A grapple hangs from a bracket, and two of these plates, 110 mm apart, form its lower half. Origin at the lower pin's axis, y up, x along the log. The pin is 29.75 mm. Above, the plate joins two upright ears whose inner faces are at x = ±80; they begin at y = 156, and the dipper needs everything above y = 270. The grapple's neck tips freely on the pin. At 50° either way the plate must stop it by bearing on a 45° bevel on the neck's flange. Upright, that bevel is 11 mm wide, centred at x = ±66, y = -109; the flange's top is at y = -105. The pair takes 13 kN there, from 1.6 kN m about the pin. Keep the bracket light. 400 a year, outdoors.

The stop decides the lower half. Turning the bevel's position through 50° puts it out beside the pin, so the plate grows a heel on each side, with a long flat underside that lands fully on the bevel. At 20 mm thick the pair bears with 13 kN / (2 × 20 × 11.3) = 29 MPa.

Round the pin the nose has a 60 mm radius, which stays 45 mm above the flange. Above the heels the plate narrows to a 96 mm waist, then widens to 160 mm to fit between the ears, with straight edges from y = 156 to 260 for the welds.

A rounded window takes out weight. At the narrowest place it leaves 21 mm a side, and bending there is only about 31 MPa. S355 this thick is plasma cut. The 30 mm pin hole is drilled and bored afterwards, and takes the mandrel on which the bracket is welded.

The model, in build123d:

```python
"""Fork plate."""

from math import asin, atan2, cos, degrees, dist, radians, sin
from build123d import *

NECK_PIN_Z = 382
NOD = 50
PIN_D = 30
LEAD_IN = 1
HEAD_TOP = 262
FLANGE_T = 15
FLANGE_WIDTH = 140
FLANGE_BEVEL = 8  # the stop heels land flat on it
EAR_GAP = 160
EAR_BOTTOM = 538
EAR_SHOULDER = 642
FORK_T = 20
FORK_NOSE_R = 60
HEEL_R, HEEL_ROOT_R, HEEL_FLAT, HEEL_OVER = 7, 20, 64, 1  # stop heels: their flat flanks run from the root to just past the bevel
FORK_WAIST = (98, 70, -50)
FORK_WINDOW = [(0, 75, 22), (36, 165, 22), (36, 216, 22)]  # lightens the plate


def turned(point, angle):
    """A point of the plane, turned about the origin."""
    a = radians(angle)
    return point[0] * cos(a) - point[1] * sin(a), point[0] * sin(a) + point[1] * cos(a)


def bearing(a, b):
    """The direction from a to b, in degrees."""
    return degrees(atan2(b[1] - a[1], b[0] - a[0]))


def straight(a, b):
    """Start, end and heading of the straight that leaves arc a and meets arc b."""
    heading = radians(bearing(a, b)) + asin((a[2] - b[2]) / dist(a[:2], b[:2]))
    start, end = ((x + r * sin(heading), y - r * cos(heading)) for x, y, r in (a, b))
    return start, end, heading


def outline(arcs):
    """The face inside a row of arcs, taken counter-clockwise and joined by straights."""
    straights = [straight(a, b) for a, b in zip(arcs, arcs[1:] + arcs[:1])]
    with BuildSketch(mode=Mode.PRIVATE) as shape:
        with BuildLine():
            for (start, end, heading), (onward, _, _) in zip(straights, straights[1:] + straights[:1]):
                Line(start, end)
                if dist(end, onward) > 1e-6:
                    TangentArc(end, onward, tangent=(cos(heading), sin(heading)))
        make_face()
    return shape.sketch


def both_sides(arcs):
    """The arcs of an outline's right half, followed by their mirror images."""
    return arcs + [(-x, y, r) for x, y, r in reversed(arcs) if x]


def rims(part, *diameters):
    """The circular edges of these diameters at the two ends of a turned piece."""
    ends = part.edges().filter_by(GeomType.CIRCLE).group_by(Axis.Z)
    return [e for e in ends[0] + ends[-1] if any(abs(2 * e.radius - d) < 0.01 for d in diameters)]


FLANGE_TOP = HEAD_TOP + FLANGE_T
NECK_PIN_UP = NECK_PIN_Z - FLANGE_TOP
HEEL_FLANK = Pos(*turned((FLANGE_WIDTH / 2, -NECK_PIN_UP - FLANGE_BEVEL), NOD)) * Rot(0, 0, NOD - 45)  # the bevel's foot, as the fork meets it
HEEL = [(*tuple((HEEL_FLANK * Pos(along, r)).position)[:2], r) for along, r in ((-HEEL_FLAT, -HEEL_ROOT_R), (HEEL_OVER, HEEL_R))]
FORK = both_sides([
    (0, 0, FORK_NOSE_R), *HEEL, FORK_WAIST,
    (EAR_GAP / 2, EAR_BOTTOM - NECK_PIN_Z, 0), (EAR_GAP / 2, EAR_SHOULDER - NECK_PIN_Z, 0)])

with BuildPart() as plate:
    extrude(outline(FORK), FORK_T)
    extrude(outline(both_sides(FORK_WINDOW)), FORK_T, mode=Mode.SUBTRACT)
    Hole(PIN_D / 2)
    chamfer(rims(plate, PIN_D), LEAD_IN)

result = plate.part
```
